The rear opening of our servo motor is larger than its rotor. This part fills it, carries the rear bearing and gives the encoder its seat.

Datum is the motor's rear face, rearward positive. The opening is 66 mm, with four M3 threads at 36.5 mm radius on the axes. The bearing, 15 x 35 x 11, lies from -14 to -3. It must float axially, with two nested wave washers, 2.1 mm high together, pushing it forward with 120 N. Its outer ring mustn't creep round. The encoder has a 23.98 mm spigot, 3 mm long, and four M3 screws at 30.5 mm radius, 45°; its face sits at 4. A 14 mm coupling turns in the middle. Two thin sensor cores pass through in a 3.5 mm rubber bush at 30 mm radius, 337.5°. A cover with a 79.5 mm bore goes over everything.

Radial load is 107 N. Encoder and bearing must be coaxial. Yearly need: 20,000.

Three fits must share an axis: the opening, the bearing and the encoder. I cast the holder in A380 and turn its 65.98 mm spigot, 35.01 mm bearing seat and 24 mm encoder bore in one chucking.

The flange is 79 mm across and 4 mm thick, and just fits inside the cover. In front of it a solid ring, 54 to 66 mm across and 5 mm deep, forms the spigot. It also gives the encoder's screws 9 mm of metal to thread into, and takes the 3.4 mm hole that grips the rubber bush.

The bearing hub is 42 mm outside, 3.5 mm of wall, and reaches 15 mm forward to cover the whole ring. The seat's floor lies at -0.9, which leaves the 2.1 mm that the wave washers need. A groove 37.6 mm across and 2 mm wide takes an O-ring of 1.5 mm cord. Squeezed by 0.2 mm, it stops the ring from creeping but still lets it slide.

CAD program (OpenSCAD, mm):

```openscad
// Bearing holder.

$fn = 96;
TURNED_FN = 360;
eps = 0.01;

TIE_ANGLE = 22.5;
STOCK = 0.5;
LEAD_IN = 0.5;
M3_CLEARANCE = 3.4;
REAR_BEARING = [15, 35, 11];
REAR_WAVE = [34.6, 29, 0.4, 1.7];
SEAT_FIT = 0.01;
REAR_WAVES = 2;
CREEP_GROOVE = [37.6, 2];  // an O-ring in this groove keeps the floating ring from creeping
CREEP_Z = -9.5;
SLOTS = 12;
HALF_PITCH = 180 / SLOTS;
THERMISTOR_TOOTH = 10;
THERMISTOR_HOLE = 3.4;
OPENING = 66;
HOLDER_D = 79;
HOLDER_T = 4;
HOLDER_SPIGOT = 5;
HOLDER_RING_BORE = 54;
HOLDER_HUB_D = 42;
HOLDER_HUB_L = 15;
HOLDER_SEAT_Z = -3;
HOLDER_SCREW_R = 36.5;
SPIGOT_FIT = 0.02;
ENCODER_PILOT = 24;
FOOT_R = 30.5;
FOOT_ANGLE = 45;
FOOT_HOLE = 3;
CASTING_FILLET = 1.5;

THERMISTOR_ANGLE = TIE_ANGLE + HALF_PITCH * (2 * THERMISTOR_TOOTH + 1);
THERMISTOR_WAY_R = (HOLDER_RING_BORE + OPENING) / 4;
WAVE_SEAT = HOLDER_SEAT_Z + REAR_WAVE[3] + (REAR_WAVES - 1) * REAR_WAVE[2];
SEAT_D = REAR_BEARING[1] + SEAT_FIT;
SPIGOT_D = OPENING - SPIGOT_FIT;

// A half section through [diameter, z], to revolve about z.
module section(profile) {
    polygon([for (p = profile) [p[0] / 2, p[1]]]);
}

module holder_casting() {
    top = HOLDER_T + STOCK;
    seat = REAR_BEARING[1] - 2 * STOCK;
    pilot = ENCODER_PILOT - 2 * STOCK;

    // Round the inner corners only
    offset(r = -CASTING_FILLET) offset(delta = CASTING_FILLET)
        section([
            [pilot - 0.5, top],
            [HOLDER_D + 3 * STOCK, top],
            [HOLDER_D + 2 * STOCK, -STOCK],
            [OPENING + 3 * STOCK, -STOCK],
            [OPENING + 2 * STOCK, -HOLDER_SPIGOT - STOCK],
            [HOLDER_RING_BORE + 1, -HOLDER_SPIGOT - STOCK],
            [HOLDER_RING_BORE, 0],
            [HOLDER_HUB_D + 1.4, 0],
            [HOLDER_HUB_D, -HOLDER_HUB_L - STOCK],
            [seat + 0.4, -HOLDER_HUB_L - STOCK],
            [seat - 0.8, WAVE_SEAT - STOCK],
            [pilot + 0.3, WAVE_SEAT - STOCK]
        ]);
}

// Spigot, flange, bearing seat and the encoder's pilot bore
module holder_turning() {
    section([
        // Bore
        [SEAT_D + 2 * LEAD_IN, -HOLDER_HUB_L],
        [SEAT_D, LEAD_IN - HOLDER_HUB_L],
        [SEAT_D, WAVE_SEAT],
        [ENCODER_PILOT, WAVE_SEAT],
        [ENCODER_PILOT, HOLDER_T - LEAD_IN],
        [ENCODER_PILOT + 2 * LEAD_IN, HOLDER_T],
        // Rim
        [HOLDER_D - 2 * LEAD_IN, HOLDER_T],
        [HOLDER_D, HOLDER_T - LEAD_IN],
        [HOLDER_D, 0],
        // Spigot
        [SPIGOT_D, 0],
        [SPIGOT_D, LEAD_IN - HOLDER_SPIGOT],
        [SPIGOT_D - 2 * LEAD_IN, -HOLDER_SPIGOT],
        [HOLDER_RING_BORE - 4, -HOLDER_SPIGOT],
        [HOLDER_RING_BORE - 4, -HOLDER_HUB_L]
    ]);
}

// A hole down from the top face, open at both ends
module hole(radius, angle, d, depth) {
    rotate([0, 0, angle])
        translate([radius, 0, HOLDER_T - depth - eps])
            cylinder(d = d, h = depth + 2 * eps);
}

difference() {
    rotate_extrude($fn = TURNED_FN)
        intersection() {
            holder_casting();
            holder_turning();
        }

    translate([0, 0, CREEP_Z])
        cylinder(d = CREEP_GROOVE[0], h = CREEP_GROOVE[1], center = true, $fn = TURNED_FN);

    for (k = [0:3]) {
        hole(HOLDER_SCREW_R, 90 * k, M3_CLEARANCE, HOLDER_T);
        hole(FOOT_R, FOOT_ANGLE + 90 * k, FOOT_HOLE, HOLDER_T + HOLDER_SPIGOT);
    }

    hole(THERMISTOR_WAY_R, THERMISTOR_ANGLE, THERMISTOR_HOLE, HOLDER_T + HOLDER_SPIGOT);
}
```
